Cover the belts, pulleys and code disc on one side of a robot's wrist. Origin on the pitch axis; z runs along it, and the forearm lies toward -y.
- It stands on a fixed cheek with its face at z 12.7. The cheek has a 3.3 hole at (-23.5, -32) and a 2.4 screw hole at (23.5, -32), entered from below.
- A code disc of radius 30.3 turns at z 13.5 to 15.
- Pulleys of radius 22.3 reach z 33.5, a bearing's support of radius 11 reaches 41.5, and leads rise to 48.
- At y -32 the lower belt, z 17.5 to 23.5, reaches x -20.8 on one side and +19.9 on the other.
- The forearm's cover, 50 wide, ends at y -41. From z 15 to 53 a lip on each side of it, from x 24.7 outward, runs on to y -37.1.
- It carries no load but a knock, and must come off for belt work.
- One per arm, 100 arms a year.

A ball of 66 mm, centred at z 21, covers everything with little bulk. Its top inside is at z 52.4, above the leads. An eight-sided neck, 47.6 wide, runs out to within 0.3 mm of the forearm's cover.

The wall is 1.6 mm, and 1.3 mm on the two sides of the neck, enough for a cover. Near the rim the inside of the ball would pass the code disc by less than 0.4 mm, so it is bored out there to 62, for 0.7 mm. That thins the wall to 0.9 mm at the rim.

One screw and one peg hold it, so it comes off quickly. The screw's pillar is 9 mm high and just clears the belt. On the other side the belt would rub on such a pillar, so that one stops at z 16.5, 1 mm below it, and carries a 3 mm peg instead of a screw.

It is sintered in PA12 with its rim level. The undercut ball would need a costly mould.

The part in FreeCAD (millimetres):

```python
"""Wrist ball."""

import math
import FreeCAD as App
import Part
from FreeCAD import Vector

FOREARM = 308
PLAY = 0.3
LEAD_IN = 0.5
SMALL_PILOT = 1.7
SLIT_SPACING = 5
PITCH_CODE = (115, round(SLIT_SPACING / 2 / math.tan(math.pi * 3.25 / 115), 1), 14.25)
DISC_RIM = 2.2
FORE_END = 267
BALL_D, BALL_PLANE, BALL_RIM, BALL_WALL, BALL_PEG, BALL_SCREW = 66, 21, 12.7, 1.6, (-23.5, -32), (23.5, -32)
BALL_NECK = [(FORE_END - FOREARM + PLAY, 23.8, 31, 10.5), (-4, 30.2, 30.2, 17.7)]  # octagons: place, half width, half depth, bevel


def boss(d, low, high, at=(0, 0)):
    return Part.makeCylinder(d / 2, high - low, Vector(*at, low))


def octagon(v, wide, deep, bevel):
    """A link's section at v along it: a rectangle with bevelled corners."""
    corners = [
        (wide, bevel - deep), (wide, deep - bevel),
        (wide - bevel, deep), (bevel - wide, deep),
        (-wide, deep - bevel), (-wide, bevel - deep),
        (bevel - wide, -deep), (wide - bevel, -deep),
    ]
    points = [Vector(x, v, BALL_PLANE + z) for x, z in corners]
    return Part.makePolygon(points + points[:1])


def ball_body(wall):
    """The wrist's ball with the eight-sided neck that joins it to the forearm."""
    sections = [octagon(v - wall, wide - wall, deep - wall, bevel - 0.6 * wall)
                for v, wide, deep, bevel in BALL_NECK]
    neck = Part.makeLoft(sections, True)
    sphere = Part.makeSphere(BALL_D / 2 - wall)
    sphere.Placement = App.Placement(Vector(0, 0, BALL_PLANE), App.Rotation(Vector(0, 0, 1), 90))
    return neck.fuse(sphere)


ball = ball_body(0).cut(ball_body(BALL_WALL))
ball = ball.cut(Part.makeBox(100, 100, BALL_RIM + 20, Vector(-50, -50, -20)))
ball = ball.cut(boss(2 * (PITCH_CODE[1] + DISC_RIM) + 1.4, 0, BALL_PLANE))

peg_tip = Part.makeCone(1.5 - LEAD_IN, 1.5, LEAD_IN, Vector(*BALL_PEG, BALL_RIM - 5))
ball = ball.multiFuse([
    boss(5.4, BALL_RIM, BALL_RIM + 9, BALL_SCREW),
    boss(5.4, BALL_RIM, BALL_RIM + 3.8, BALL_PEG),  # under the lower belt
    boss(3, BALL_RIM - 5 + LEAD_IN, BALL_RIM, BALL_PEG),
    peg_tip,
])
ball = ball.cut(boss(SMALL_PILOT, BALL_RIM, BALL_RIM + 8, BALL_SCREW))

result = ball.removeSplitter()
Part.show(result)
```
